Water for a fire robot's gun enters at the tail and has to reach a riser near the middle. Design the straight run between them.

Start from the front face of the tail flange, which has an 80 mm bore; the run is welded to that face. The riser is an upright stainless tube, 114.3 mm outside and 101.6 inside, with its axis 543 mm ahead. Its wall will be opened to suit and welded from outside.

The run's axis lies 73 mm above the hull and 63 mm below the deck sheet. It carries up to 40 L/s at 10 bar: fresh water, sea water or foam mix. Pressure lost here shortens the throw. One per robot, 200 robots a year.

Standard DN80 pipe in stainless 304, sawn to length, needs no tooling, welds to both neighbours and stands foam and salt for the short times it is wet, provided that it is rinsed with fresh water after each such use: salt left in the seams would pit it.

Flow picks the size. With 88.9 mm outside and a 3 mm wall, the bore is 82.9 mm and 40 L/s runs at 7.4 m/s. A 70 mm bore would give 10.4 m/s and over twice the loss. Pressure is no issue: 10 bar makes 14 MPa in the wall.

The length is 519 mm, so the pipe stops 24 mm short of the riser's axis. There the riser's inner wall is just as wide as the pipe, so a square end closes the opening all round. No saddle has to be cut on the pipe; the price is that its top and bottom reach 27 mm into the riser.

The model, in build123d:

```python
"""Main pipe, drawn on end: z = 0 is the tail flange's front face, and Z runs forward to the riser."""

from build123d import *

MID_PLATE = 9.53
GASKET_GAP = 1.3
PIPE_D = 88.9
PIPE_WALL = 3
SLEW_Y = 62
MANIFOLD_Y = -492
PIPE_START, PIPE_END = MANIFOLD_Y + GASKET_GAP + MID_PLATE, SLEW_Y - 24


def half(*points):
    """Half section for a revolve about Z, from (diameter, z) or (diameter, z, chamfer)."""
    plain, line = [Vector(p[0] / 2, 0, p[1]) for p in points], []
    for k, p in enumerate(plain):
        if len(points[k]) > 2:
            line += [p + (plain[i % len(plain)] - p).normalized() * points[k][2] for i in (k - 1, k + 1)]
        else:
            line.append(p)
    return Face(Wire.make_polygon(line))


PIPE_BORE = PIPE_D - 2 * PIPE_WALL
inner = PIPE_BORE
outer = PIPE_D
width = PIPE_END - PIPE_START
edge = 0

with BuildPart() as part:
    revolve(half((inner, 0), *[(outer, z, edge) if edge else (outer, z) for z in (0, width)], (inner, width)), Axis.Z)

result = part.part
```
